Design the loose floor of a photometer's sample well. It should be dark, catch drips, and lift out by hand for rinsing in water or 70% ethanol. 1,500 a year.

From the changer's axis (x right seen from behind, y front), the well's flat floor spans x -84.6 to 106.6 and starts at y -76.6. The front wall curves from y 112 at x -43 to y 98 at x 66. Standing on the floor are 10 mm bosses at (-77, -2), (99, -67) and (-50, 105). Raised blocks fill three corners: rear left to x -32, y -69, with a sill to x -56, y -66; front left to x -62 from y 20, with a sill to x -59; front right beyond a line from (81, -3) to (71, 28) and on at x 71, with a sill to x 68. The hub has a 60 mm flange 7 mm above the floor, over a 57 mm collar, and stays in place; the cell carousel on top of it is taken off first. A 5 mm drain is at (55, -51).

It carries nothing and meets only water and ethanol, so flat black polypropylene is enough. At 1.5 mm it can be cut with a steel-rule die, which suits an outline with this many corners; all of them have a 2 mm radius.

The outline keeps 1.5 mm or more from walls, bosses and sills, so the plate's edge needs no aiming and can't climb onto a boss. The middle hole is 68 mm: 4 mm clear all round the hub's flange, so the plate lifts out with the hub still on its shaft and needn't be centred. The outline lets it shift up to 2 mm each way on the floor. At the flange's top, above the bosses and sills, it's up to 2.3 mm each way and 3.3 mm cornerwise, so a 62 mm hole, only 1 mm clear, can catch on the flange on the way in or out. The 5.5 mm ring of floor that the hole leaves bare round the collar lies under the carousel.

The drain gets a 16 mm hole. Its edge is 5.5 mm from the drain's rim, more than the plate can shift, so the drain is never covered.

CAD program (build123d, mm):

```python
"""Well plate. The well's black floor; it lifts out for rinsing. The changer's axis is at x 95, y 247 here, and the plate's underside at z 0."""

from build123d import *

ADD = Mode.ADD
CUT = Mode.SUBTRACT
DRAINS = [(189, 124), (150, 196)]
BEAM_Y = 292
SHEET = 1.5
CELL_R = 45
CHANGER = (95, BEAM_Y - CELL_R)
UMBRELLA_D = 60


def pull(sketch, amount, draft=0, mode=ADD, on=Plane.XY):
    """Extrudes a sketch from a plane; it narrows by the draft on its way."""
    solids = [Solid.extrude(face, (0, 0, amount)) for face in sketch.faces()]
    if draft:
        solids = [s.draft([f for f in s.faces() if abs(f.normal_at().Z) < 0.5], Plane.XY, draft if amount > 0 else -draft) for s in solids]
    add([on * s for s in solids], mode=mode)


def prism(points, z0, z1, draft=0, r=0, grow=0, mode=ADD, on=Plane.XY):
    with BuildSketch() as s:
        Polygon(*points, align=None)
        if grow:
            offset(amount=grow, kind=Kind.INTERSECTION)
        if r:
            fillet(s.vertices(), r)
    pull(s.sketch, z1 - z0, draft, mode, on.offset(z0))


def posts(places, d, z0, z1, draft=0, mode=ADD, on=Plane.XY):
    with BuildSketch() as s:
        with Locations(*places):
            Circle(d / 2)
    pull(s.sketch, z1 - z0, draft, mode, on.offset(z0))


def holes(places, d, z0, z1, draft=0, on=Plane.XY):
    posts(places, d, z0, z1, draft, CUT, on)


with BuildPart() as p:
    prism([(25, 183), (65, 183), (65, 172), (187, 172), (187, 187), (200, 187), (200, 242), (174, 242), (161, 277),
           (161, 342), (110, 351), (52, 357), (52, 345), (38, 345), (38, 265), (25, 265)], 0, SHEET, r=2)
    holes([CHANGER], UMBRELLA_D + 8, 0, SHEET)  # clears the hub's flange wherever the outline lets the plate shift
    holes(DRAINS[1:], 16, 0, SHEET)

result = p.part
```
